- Pushes one end of a rack in an air actuator; 4,000 a year.
- Datum: the rack's shoulder, outward positive. The rack's spigot is 15.95 mm across and 14 long, with a 4.75 mm cross hole at 6.5 for a spring pin 28.6 mm long.
- Tube bore 50.8 mm. The rack is guided elsewhere, so the piston must not touch the tube; its room for offsets is 0.2 mm a side.
- Seal: U-cup, 50.8 × 41.3 × 4.8 mm, pressure from outside, stretched on by hand.
- At the inner end of the stroke the housing's wall stands at 9.5, with a 38 mm opening.
- An axial stop screw with a 6 mm flat point meets the outer face at 23.5.
- Air force 2,088 N; up to 6.7 kN at the stop.

The piston moves fast and needs little strength except at the stop point, where 6.7 kN on 28.3 mm² is 237 MPa. 6061-T6 yields at about 276 MPa, so it holds, though the face may dent slowly. It is turned from bar, with socket, land and groove in one chucking so that they run true.

The land is 50.2 mm across. That leaves 0.3 mm a side, more than the offsets use, so only the seal touches the tube. It starts at 12 mm, clear of the housing's wall. A 30 mm hub inside it enters the 38 mm opening and just covers the pin.

The socket is 16 mm across and 14.5 mm deep, deeper than the spigot is long, so thrust passes through the hub's face. The seal groove has a 41.3 mm floor and is 5.6 mm wide, which gives the U-cup room. Outside it stands a 2.5 mm land.

The part in FreeCAD (millimetres):

```python
"""Piston. Along Z from the hub's face, which bears on the rack's shoulder."""

import FreeCAD as App
import Part
from FreeCAD import Vector

LEAD_IN = 0.5
SOCKET_D, SOCKET_DEPTH = 16, 14.5
PIN_HOLE, PIN_CSK_D, PIN_AT = 4.75, 6, 6.5
BORE = 50.8
PISTON_D, PISTON_T = BORE - 0.6, 11.5  # the rack carries it, so that only its seal touches the tube
HUB_D, HUB_L = 30, 12
CUP_ID = 41.3
CUP_GROOVE_W, CUP_GROOVE_AT = 5.6, HUB_L + 3.4


def rims(part, d):
    """The full circles of that diameter among a part's edges."""
    return [e for e in part.Edges
            if isinstance(e.Curve, Part.Circle) and abs(2 * e.Curve.Radius - d) < 1e-3 and e.isClosed()]


piston = Part.makeCylinder(HUB_D / 2, HUB_L)
piston = piston.fuse(Part.makeCylinder(PISTON_D / 2, PISTON_T, Vector(0, 0, HUB_L))).removeSplitter()
piston = piston.cut(Part.makeCylinder(SOCKET_D / 2, SOCKET_DEPTH))
face_edges = [e for e in piston.Edges if abs(e.CenterOfMass.z) < 1e-3]
piston = piston.makeChamfer(LEAD_IN, rims(piston, PISTON_D) + face_edges)

groove_base = Vector(0, 0, CUP_GROOVE_AT)
groove = Part.makeCylinder(BORE / 2, CUP_GROOVE_W, groove_base)
groove = groove.cut(Part.makeCylinder(CUP_ID / 2, CUP_GROOVE_W, groove_base))
piston = piston.cut(groove)

pin_start, pin_dir = Vector(HUB_D / 2, 0, PIN_AT), Vector(-1, 0, 0)
piston = piston.cut(Part.makeCylinder(PIN_HOLE / 2, HUB_D + 1, pin_start, pin_dir))
# a 90 degree countersink is as deep as its radius
piston = piston.cut(Part.makeCone(PIN_CSK_D / 2, 0, PIN_CSK_D / 2, pin_start, pin_dir))

result = piston
Part.show(result)
```
